The front wheel of a driven museum rover stands at the end of a polished leg that slopes down at 45°. The leg also hides the cable to that wheel. Distances run from its upper end.

- Both ends sit in clamp sockets, bored 25.15 mm and 22 mm deep, with their floors 223 mm apart.
- An M3 screw enters each socket 4 mm from its floor, to fix the leg's rotation. The upper one comes from outboard; the lower one from outboard on the left leg and from inboard on the right.
- A 6.5 mm harness enters through the upper socket's floor. It leaves on the inboard side, above the lower socket, and its plug needs a 15 mm hole.
- Worst load: 29 N m at the mouth of the upper socket, in the vertical fore-and-aft plane, falling to 13 N m about 180 mm down.
- One part for left and right; 20 a year.

A round tube suits the clamps, hides the cable and polishes well. Drawn 6061 tube of 25 x 2 mm is a stock size with a 21 mm bore, so the harness and its plug pass easily. Its section modulus is 770 mm³, so 29 N m gives 38 MPa, far below yield.

The tube is sawn to 223 mm, drilled in a jig and polished. The cable hole is 15 mm across and centred 181 mm down, which leaves 12 mm of plain tube between its rounded edge and the lower socket's mouth. It goes through the inboard wall only. The drill leaves edges as sharp as 53° in the bare 2 mm wall, which could cut the harness, so they are rounded by 0.5 mm, inside and out, before the tube is polished. The leg bends in the fore-and-aft plane, so this hole is centred on the neutral axis and costs little strength where the moment is already down to 13 N m.

The 3.1 mm holes for the locking screws go through both walls. With the cable hole facing inboard, a screw can then enter from either side, so the same tube fits left and right.

The model, in build123d:

```python
"""Front leg, stood on its upper end: z runs down the leg and +x points inboard."""

from collections import namedtuple
from math import cos, radians, sin
from build123d import *

X, Y, Z = Vector(1, 0, 0), Vector(0, 1, 0), Vector(0, 0, 1)
UP = (Align.CENTER, Align.CENTER, Align.MIN)
PITCH = {2.5: 0.45, 3: 0.5, 4: 0.7, 5: 0.8}  # ISO metric coarse
Hole3 = namedtuple("Hole3", "at way d depth thread", defaults=[0])  # thread: its length; d is then the thread's size
CHANNEL_START = 9
CHANNEL_L = 84
CHANNEL_Z = 131
SOCKET_X = CHANNEL_START + CHANNEL_L - 5.5
INSERT_START = 77
MIDDLE_X = 27
TUBE = 25
TUBE_WALL = 2
PIVOT_Z = 331
ROCKER_Y = 266
APEX_TILT = 36
APEX = 38
APEX_SPAN = (-58, 72)
SOCKET_PIN = 4  # from a socket's floor to the M3 screw that clocks its tube
REAR_LEG_S = -38
FRONT_LEG_SLOPE = 45
HARNESS_HOLE, HARNESS_EXIT = 15, 42  # passes a six-pole plug endwise
HARNESS_ROUND = 0.5  # on that hole's edges, inside and out, so that they don't cut the harness
REAR_LEG_L = (PIVOT_Z - CHANNEL_Z - REAR_LEG_S * sin(radians(APEX_TILT))) / cos(radians(APEX_TILT))
FRONT_LEG_L = (PIVOT_Z - APEX_SPAN[1] * sin(radians(APEX_TILT)) - CHANNEL_Z) / sin(radians(FRONT_LEG_SLOPE))
BOGIE_HALF = 180
BOGIE_TUBE_L = 2 * BOGIE_HALF + MIDDLE_X - 2 * INSERT_START
FOOT_W = 34
FOOT_SOCKET = 22
STUB_D = 19
STUB_WALL = 3
STUB_END = 165
SADDLE_BOLTS = (-13, 13)
POST_Y = 197
ARM_TUBE = 12
ARM_L = 350
ARM_PIN, ARM_EXIT = 9, 32


def drill(holes):
    for h in holes:
        with Locations(Plane(h.at, z_dir=h.way)):
            Cylinder(h.d / 2, h.thread or h.depth, align=UP, mode=Mode.SUBTRACT)
            if 0 < h.thread < h.depth:
                core = (h.d - PITCH[h.d]) / 2
                Cylinder(core, h.depth, align=UP, mode=Mode.SUBTRACT)
                with Locations((0, 0, h.depth)):
                    Cone(core, 0, 0.6 * core, align=UP, mode=Mode.SUBTRACT)


def tube(d, wall, length, holes=()):
    with BuildPart() as piece:
        with BuildSketch():
            Circle(d / 2)
            Circle(d / 2 - wall, mode=Mode.SUBTRACT)
        extrude(amount=length)
        drill(holes)
    return piece.part


def across(d, z, hole, way=X):
    """A hole square through a tube of diameter d."""
    return Hole3(Z * z - way * (d / 2), way, hole, d)


BOLT = 4.1  # a close hole for an M4 cross bolt


def pin_holes(length):
    """For the screws that clock a leg; they lie alike on both sides, so that one tube serves both rockers."""
    return [across(TUBE, z, 3.1) for z in (SOCKET_PIN, length - SOCKET_PIN)]


REAR_TUBE_L = REAR_LEG_L - APEX / 2 - FOOT_SOCKET
STUB_L = ROCKER_Y + FOOT_W / 2 - STUB_END
TUBES = {  # diameter, wall, length, holes
    "rear_leg": (TUBE, TUBE_WALL, REAR_TUBE_L, pin_holes(REAR_TUBE_L)),
    "front_leg": (TUBE, TUBE_WALL, FRONT_LEG_L, pin_holes(FRONT_LEG_L) + [Hole3((TUBE, 0, FRONT_LEG_L - HARNESS_EXIT), -X, HARNESS_HOLE, TUBE)]),
    "bogie_tube": (TUBE, TUBE_WALL, BOGIE_TUBE_L, [across(TUBE, z, BOLT) for z in (SOCKET_X - INSERT_START, BOGIE_TUBE_L - SOCKET_X + INSERT_START)]
                   + [across(TUBE, BOGIE_HALF - INSERT_START + x, BOLT, Y) for x in SADDLE_BOLTS]),
    "stub": (STUB_D, STUB_WALL, STUB_L, [across(STUB_D, FOOT_W / 2, BOLT), across(STUB_D, ROCKER_Y + FOOT_W / 2 - POST_Y, 5.1)]),
    "arm_tube": (ARM_TUBE, 1, ARM_L, [across(ARM_TUBE, ARM_PIN, 3.1), Hole3((ARM_TUBE / 2, 0, ARM_EXIT), -X, 6, ARM_TUBE / 2)]),
}

def make_front_leg():
    d, wall, length, holes = TUBES["front_leg"]
    middle = length - HARNESS_EXIT
    with BuildPart() as leg:
        add(Rot(0, 0, 90) * tube(d, wall, length))  # turned, so that the model's seam keeps clear of the cable hole
        drill(holes)
        edges = leg.edges().filter_by_position(Axis.Z, middle - HARNESS_HOLE, middle + HARNESS_HOLE)
        fillet(edges.filter_by(GeomType.LINE, reverse=True), HARNESS_ROUND)
    return leg.part


result = make_front_leg()
```
